Two reductions of 3.8 meet in this gear, which spins freely on a fixed 0.6 mm steel pin in a micro servo, at up to 9,500 rpm and with 0.39 mN m. Heights count from the boss it runs on: a 10-tooth pinion of module 0.12, shifted out by 0.35 module, drives it from 2.88 mm to one side between 0 and 1.08, and it drives a 38-tooth wheel of module 0.1233, shifted in by 0.35, which stands 2.96 mm to the other side between 0.80 and 1.45; both have a 25° pressure angle. The next gear on the pin rests on it at 1.60, the case is 4.95 mm wide, a neighbouring 0.7 mm shaft must not accept it by mistake when gears are changed, and 200,000 are made a year.

Both ratios of 3.8 give a 38-tooth wheel and a 10-tooth pinion, moulded as one piece so that nothing can slip between them. The wheel is 4.74 mm across, which leaves 0.1 mm to each case wall.

Acetal runs on steel with a little grease and needs no bush. The pinion's teeth see 0.39 / 0.617 = 0.63 N. Over a 0.65 mm face that is about 27 MPa at the root, with 3.4 for form and notch; acetal yields at 65 MPa.

The wheel is 0.65 mm thick and stays 0.15 mm clear of the next one. The whole gear is 1.6 mm high, with the pinion's upper ends chamfered above the working face.

The 0.62 mm bore gives 0.02 mm of play on the pin and will not pass over a 0.7 mm shaft. The injection gate sits in a 0.3 mm deep well in the underside, so its stub cannot rub on the deck.

The part in build123d (millimetres):

```python
"""First gear."""

import math
from collections import namedtuple
from build123d import *

BOTTOM_H = 4.0
MIDDLE_H = 6.2
UPPER_SEAM = BOTTOM_H + MIDDLE_H
CENTRES, MOTOR_CENTRES = 2.96, 2.88  # from the gear pin to the output and to the motor
PRESSURE_ANGLE, BACKLASH = 25, 0.015
PINION_ADDENDUM, WHEEL_ADDENDUM, TIP_CLEARANCE, ROOT_ROUND = 0.92, 1.08, 0.15, 0.35  # in modules
Mesh = namedtuple("Mesh", "centres pinion wheel shift")  # the pinion is shifted out and the wheel in by as much, so the centres are true
FIRST_MESH = Mesh(MOTOR_CENTRES, 10, 38, 0.35)  # module 0.12
SECOND_MESH = Mesh(CENTRES, 10, 38, 0.35)  # module 0.123
WHEEL_T = 0.65
WHEEL_GAP = 0.15
GATE_R, GATE_WELL_D, GATE_WELL_H = 1.5, 0.8, 0.3  # a well under each compound gear keeps the gate's stub below the face
PIN_BORE = 0.62
LEAD_IN = 0.08
TOOTH_LEAD_IN = 0.12
DECK_SINK = 0.75
THRUST_H = 0.1
DECK_TOP = UPPER_SEAM - DECK_SINK
FIRST_Z = DECK_TOP + THRUST_H
SECOND_Z = FIRST_Z + WHEEL_T + WHEEL_GAP
THIRD_Z = SECOND_Z + WHEEL_T + WHEEL_GAP
UP = (Align.CENTER, Align.CENTER, Align.MIN)
WAYS = (-1, 0, 1)


def polar(radius, degrees):
    return radius * math.cos(math.radians(degrees)), radius * math.sin(math.radians(degrees))


def gear_outline(module, teeth, shift, addendum, dedendum, first_tooth):
    """Involute spur teeth, one of them centred on the angle first_tooth; each gear gives half of the backlash."""
    alpha = math.radians(PRESSURE_ANGLE)
    pitch = module * teeth / 2
    base, tip, root = pitch * math.cos(alpha), pitch + module * (addendum + shift), pitch - module * (dedendum - shift)
    thickness = module * (math.pi / 2 + 2 * shift * math.tan(alpha)) - BACKLASH / 2
    foot = max(base, root + module * ROOT_ROUND)

    def half_angle(radius):
        roll = math.acos(min(base / radius, 1))
        return math.degrees(thickness / (2 * pitch) + math.tan(alpha) - alpha - math.tan(roll) + roll)

    with BuildSketch() as outline:
        with BuildLine():
            for k in range(teeth):
                middle, step = first_tooth + k * 360 / teeth, 360 / teeth
                for side in (-1, 1):
                    ThreePointArc(*[polar(r, middle + side * half_angle(r)) for r in (foot, (foot + tip) / 2, tip)])
                ThreePointArc(*[polar(tip, middle + side * half_angle(tip)) for side in WAYS])
                ThreePointArc(polar(foot, middle + half_angle(foot)), polar(root, middle + step / 2), polar(foot, middle + step - half_angle(foot)))
        make_face()
    return outline.sketch


def module_of(mesh):
    return 2 * mesh.centres / (mesh.pinion + mesh.wheel)


def wheel_outline(mesh, toward):
    """The wheel of a mesh, with a gap toward its pinion."""
    return gear_outline(module_of(mesh), mesh.wheel, -mesh.shift, WHEEL_ADDENDUM, PINION_ADDENDUM + TIP_CLEARANCE, toward + 180 / mesh.wheel)


def pinion_blank(mesh, toward, height):
    """The pinion of a mesh, with a tooth toward its wheel; the teeth's upper ends are chamfered to lead the wheel in."""
    outline = gear_outline(module_of(mesh), mesh.pinion, mesh.shift, PINION_ADDENDUM, WHEEL_ADDENDUM + TIP_CLEARANCE, toward)
    tip = module_of(mesh) * (mesh.pinion / 2 + PINION_ADDENDUM + mesh.shift)
    with BuildPart() as pinion:
        extrude(outline, amount=height)
        with BuildSketch(Plane.XZ):
            with Locations((tip + TOOTH_LEAD_IN, height)):
                RegularPolygon(2 * TOOTH_LEAD_IN, 4)
        revolve(axis=Axis.Z, mode=Mode.SUBTRACT)
    return pinion.part


wheel = wheel_outline(FIRST_MESH, 0)
wheel_t = WHEEL_T
pinion = pinion_blank(SECOND_MESH, 180, THIRD_Z - FIRST_Z)
bore = PIN_BORE

with BuildPart() as gear:
    extrude(wheel, amount=wheel_t)
    add(pinion)
    Hole(bore / 2)
    Cone(bore / 2 + LEAD_IN / 4, bore / 2, LEAD_IN, align=UP, mode=Mode.SUBTRACT)
    with Locations((-GATE_R, 0)):
        Cylinder(GATE_WELL_D / 2, GATE_WELL_H, align=UP, mode=Mode.SUBTRACT)

result = gear.part
```
